A camera head turns on a hollow upright spindle in two 6804 bearings (20 × 32 × 7 mm), and one part must hold both outer rings and carry the head. Heights count from the neck's top: the spindle's 54 mm flange ends at 1, the inner rings start at 9 and 26 with a 10 mm spacer between them, the head's 3 mm floor, with a 40.3 mm opening and four 4.5 mm holes on a 49 mm circle, has its upper face at 9, and an encoder with two M3 screws 52 mm apart sits at 33. Within 64 mm of width it must pass on a 140 N sideways shove at 111 mm and 250 N from above, and keep driven rain from the bearings; 100 a year.

The bearings' middles are only 17 mm apart, so the shove loads the upper one with 140 × 98.5 / 17 = 811 N. The two seats must therefore be round and in line, which makes this a turned part, in 6061-T6.

Both seats are 31.985 mm, a light press. Between them stands a 29 mm shoulder, 9.9 mm long against the 10 mm spacer. The inner rings can be clamped hard on the spacer without squeezing the balls against the shoulder.

The body is 60 mm across and stands on the head's floor. Four M4 threads, 9 mm deep, take the floor's screws from below, and two M3 threads on top hold the encoder.

A 40 mm lip reaches down through the floor to 1 mm above the spindle's flange. This narrow gap breaks the force of spray without the drag of a rubbing seal, but alone it doesn't keep driven rain from the bearings: fine drops blow through 1 mm, and water lying on the flange can stand 2 mm deep and bridge it. Both bearings are therefore ordered with rubber seals on both sides (6804-2RS), which have the same size, and the seals' slight drag is accepted. The lower bearing starts 6 mm above such water, so its seal has only drops to keep out.

The part in build123d (millimetres):

```python
"""Pan housing."""

import math
from functools import cache
from build123d import *

def sin(angle):
    return math.sin(math.radians(angle))


def cos(angle):
    return math.cos(math.radians(angle))


def tan(angle):
    return math.tan(math.radians(angle))


def polar(radius, *angles):
    return [(radius * cos(a), radius * sin(a)) for a in angles]


DIAGONALS = (45, 135, 225, 315)
PITCH = {3: 0.5, 4: 0.7, 5: 0.8, 6: 1, 8: 1.25, 10: 1.5}
CORE = {3: 2.5, 4: 3.3, 5: 4.2, 6: 5, 8: 6.8, 10: 8.5}
BEARINGS = {6805: (25, 37, 7, 28.8), 6804: (20, 32, 7, 23.8)}  # bore, outside, width, inner ring
LEAD_IN = 0.5
SHEET = 2
TIGHT = 0.015
ENCODER_HOLES = polar(26, 0, 180)
HEAD_LOW = 4
HEAD_BASE_T = 3
HEAD_BASE_Z = HEAD_LOW + SHEET
HEAD_FLOOR = HEAD_BASE_Z + HEAD_BASE_T
PAN_CASE_D = 60
PAN_CASE_TOP = 33
PAN_LIP_D = 40
PAN_LIP_Z = 2
PAN_CASE_SCREWS = polar(24.5, *DIAGONALS)
HIGH = (Align.CENTER, Align.CENTER, Align.MAX)


def spots(place, points):
    return [place * Location((*point, 0)) for point in points]


def under(place, points):
    """Places that point down from the points."""
    return [spot * Rot(180, 0, 0) for spot in spots(place, points)]


def holes(places, d, depth):
    """Flat-bottomed or through holes, down from each place."""
    with Locations(*places):
        Cylinder(d / 2, depth, align=HIGH, mode=Mode.SUBTRACT)


def drilled(places, d, depth):
    """Blind holes that end in the point of a 140 degree drill."""
    holes(places, d, depth)
    with Locations(*[place * Pos(0, 0, -depth) for place in places]):
        Cone(0, d / 2, d / 2 * tan(20), align=HIGH, mode=Mode.SUBTRACT)


def core_depth(m, depth):
    return depth + 2 * PITCH[m] + 0.5


def tapped(places, m, depth):
    drilled(places, CORE[m], core_depth(m, depth))
    holes(places, m, depth)


def half_section(profile):
    with BuildSketch(Plane.XZ) as section:
        Polygon(*profile, align=None)
    return section.sketch


PAN_SHOULDER = (29, HEAD_FLOOR + BEARINGS[6804][2] + 0.1, PAN_CASE_TOP - BEARINGS[6804][2])  # bore, from, to


@cache
def make_pan_housing():  # its lip runs close over the spindle's flange, as a labyrinth; the bearings are 6804-2RS, whose seals keep out what passes it
    r, lip, bore, (shoulder, low, high) = PAN_CASE_D / 2, PAN_LIP_D / 2, (BEARINGS[6804][1] - TIGHT) / 2, PAN_SHOULDER
    with BuildPart() as housing:
        revolve(half_section([(bore + LEAD_IN, PAN_LIP_Z), (lip - LEAD_IN, PAN_LIP_Z), (lip, PAN_LIP_Z + LEAD_IN), (lip, HEAD_FLOOR), (r, HEAD_FLOOR), (r, PAN_CASE_TOP),
                              (bore + LEAD_IN, PAN_CASE_TOP), (bore, PAN_CASE_TOP - LEAD_IN), (bore, high), (shoulder / 2, high), (shoulder / 2, low), (bore, low),
                              (bore, PAN_LIP_Z + LEAD_IN)]), axis=Axis.Z)
        tapped(under(Pos(0, 0, HEAD_FLOOR), PAN_CASE_SCREWS), 4, 9)
        tapped(spots(Pos(0, 0, PAN_CASE_TOP), ENCODER_HOLES), 3, 6)
    return housing.part


result = make_pan_housing()
```
